The 339 kg core of a dry-type transformer rests on three of these crosspieces, one under each leg, which hang its weight on two clamp channels; 1200 are needed a year. From the core's centre line, the lower yoke extends 76 mm to front and rear, and the channels' bottom flanges, level with the yoke's underside, run from 78 to 136 mm and take an M10 bolt at 114 mm on each side, with a 2 mm insulating strip between the crosspiece and both core and flanges. In a crane lift or a handling shock of twice the weight, each carries 339 × 9.81 × 2 / 3 = 2.2 kN.

This is a short beam held at both ends, with the core's weight spread over its middle 152 mm. A flat bar shape is enough: 272 × 50 × 10 mm, cut from S235 plate and powder-coated, with no bend or weld.

- **10 mm thick.** With bolts 228 mm apart, the moment at mid-span is 1108 N × (114 - 38) mm = 84 N m. The section modulus is 50 × 10² / 6 = 833 mm³, so the stress is 101 MPa against a yield of 235. At 6 mm it would be 281 MPa, past yield.
- **272 mm long.** It ends flush with the channels' flanges and bears on the whole of their flats through the strip.
- **One 11 mm hole at each end.** The holes lie outside the yoke, where the bending moment has died away, so they cost the beam no strength.

The part in CadQuery (millimetres):

```python
"""Yoke bearer."""

import cadquery as cq

THICK_PLATE = 10
STACK = 152
LINER = 2
CLAMP_FLANGE = 58
CLAMP_X = STACK / 2 + LINER
FRAME_DEPTH = 2 * (CLAMP_X + CLAMP_FLANGE)
FLANGE_HOLE_X = 114
BEARER_WIDTH = 50
METRIC_CLEAR = {8: 9, 10: 11, 12: 13.5}
thickness = THICK_PLATE

result = (
    cq.Workplane("XY")
    .box(FRAME_DEPTH, BEARER_WIDTH, thickness, centered=(True, True, False))
    .faces(">Z")
    .workplane()
    .pushPoints([(-FLANGE_HOLE_X, 0), (FLANGE_HOLE_X, 0)])
    .hole(METRIC_CLEAR[10])
)
```
